When a new coil is threaded into a stamping die, its end must wait at one exact place for the first hit. The setter presses this part in by hand, pushes the strip against it and lets go.

Origin: the axis of an 8 mm dowel standing on the die's face. x runs with the strip, y away from it.

- The strip's end must stop at x = -7.5. Its edge lies at y = -13.25, with 0.25 mm of side play.
- The part slides in a slot under a strip guide that spans y = -13 to 13. The slot is 15.2 mm wide, centred on the dowel, and 6.5 mm high, with a 0.5 mm radius in its upper corners.
- Travel is 4 mm, ended both ways by the dowel. Released, the part must clear the strip.
- A moving pad passes at y = -17.25. A plate above comes down to 21 mm over the die.
- The return spring, 6 mm across, bears on the guide's outer face, 11 mm up.
- The plates end at y = 88.25. The die's shoes, below and above them, go on to y = 185.75. Between the shoes two stops, 42 mm across, meet at x = 20, y = 140.75 when the press closes.
- Oily; 20 a year.

The job is a short push and a sure return, with the strip's end held by one side face. A 15 mm wide bar puts that face at x = -7.5 and slides in the slot with 0.1 mm a side. Sharp upper edges on its front would meet the slot's corner radii after 0.06 mm, so both have a 0.3 mm chamfer, which runs on up the step behind the guide. That leaves 5.9 mm of upright face for the strip's end.

The front is a tongue 6.2 mm thick, to pass under the guide. Released, its tip is 0.5 mm behind the guide's face. Pressed in, it stands 3.5 mm out, so it catches at least 3 mm of strip and still misses the pad by 0.75 mm.

A 9 x 12 mm window round the dowel gives 12 - 8 = 4 mm of travel. It has 0.5 mm a side across, so the slot does the guiding. Its 3.5 mm corners suit an end mill.

Behind the guide the bar is 16 mm high, 5 mm under the plate above. That gives room for a 6.5 mm spring pocket, 13 mm deep. The tail reaches y = 100, almost 12 mm past the plates, where a finger finds it. That is still 85.75 mm inside the shoes' edge and about 22 mm from the stops, so a hand goes in only with the press stopped and its ram blocked.

It only meets a hand-pushed strip, so C45, milled, drilled and oiled, needs no hardening.

CAD program (build123d, mm):

```python
"""Start stop. Pushed in by a finger, its tongue stops a new strip's end for the first hit; let go, it springs back before the press is tripped."""

from build123d import *

def four(x, y):
    return [(-x, -y), (x, -y), (x, y), (-x, y)]


ROOT_R = 1
SMALL_DOWEL_D = 8
LOOSE = 1
SMALL_POCKET = 6.5
GUIDE_W = 26
LIP_GAP = 6.5
FINGER_W, FINGER_H, FINGER_TIP, FINGER_TAIL, FINGER_TRAVEL = 15, 16, 12.5, 100, 4  # tip and tail from the dowel that keeps it
FINGER_STEP = GUIDE_W / 2 + FINGER_TRAVEL + ROOT_R
TONGUE_T = LIP_GAP - 0.3
TONGUE_BREAK = 0.3  # chamfer that clears the radii in the slot's upper corners
WINDOW_R = 3.5
FINGER_SPRING_Z, FINGER_POCKET_L = 11, 13


def prism(corners, height, mode=Mode.SUBTRACT):
    """Extrudes an outline of (x, y, corner radius) up from z = 0."""
    with BuildSketch() as outline:
        Polygon(*[c[:2] for c in corners], align=None)
        for x, y, r in corners:
            if r:
                fillet(outline.vertices().sort_by_distance((x, y, 0))[0], r)
    extrude(outline.sketch, amount=height, mode=mode)


FINGER = [(x * FINGER_W / 2, FINGER_TAIL if y > 0 else -FINGER_TIP, 0) for x, y in four(1, 1)]
WINDOW = [(x, y + FINGER_TRAVEL / 2, WINDOW_R) for x, y in four((SMALL_DOWEL_D + LOOSE) / 2, (SMALL_DOWEL_D + FINGER_TRAVEL) / 2)]

with BuildPart() as finger:
    prism(FINGER, FINGER_H, Mode.ADD)
    with Locations((0, FINGER_STEP, TONGUE_T)):
        Box(FINGER_W, FINGER_TAIL, FINGER_H, align=(Align.CENTER, Align.MAX, Align.MIN), mode=Mode.SUBTRACT)
    fillet(finger.edges().sort_by_distance((0, FINGER_STEP, TONGUE_T))[0], ROOT_R)
    chamfer(finger.edges().filter_by(Axis.Y).group_by(Axis.Z)[1], TONGUE_BREAK)  # runs on round the root and up the step
    prism(WINDOW, TONGUE_T)
    with Locations(Location((0, FINGER_STEP, FINGER_SPRING_Z), (90, 0, 0))):
        Hole(SMALL_POCKET / 2, FINGER_POCKET_L)

result = finger.part
```
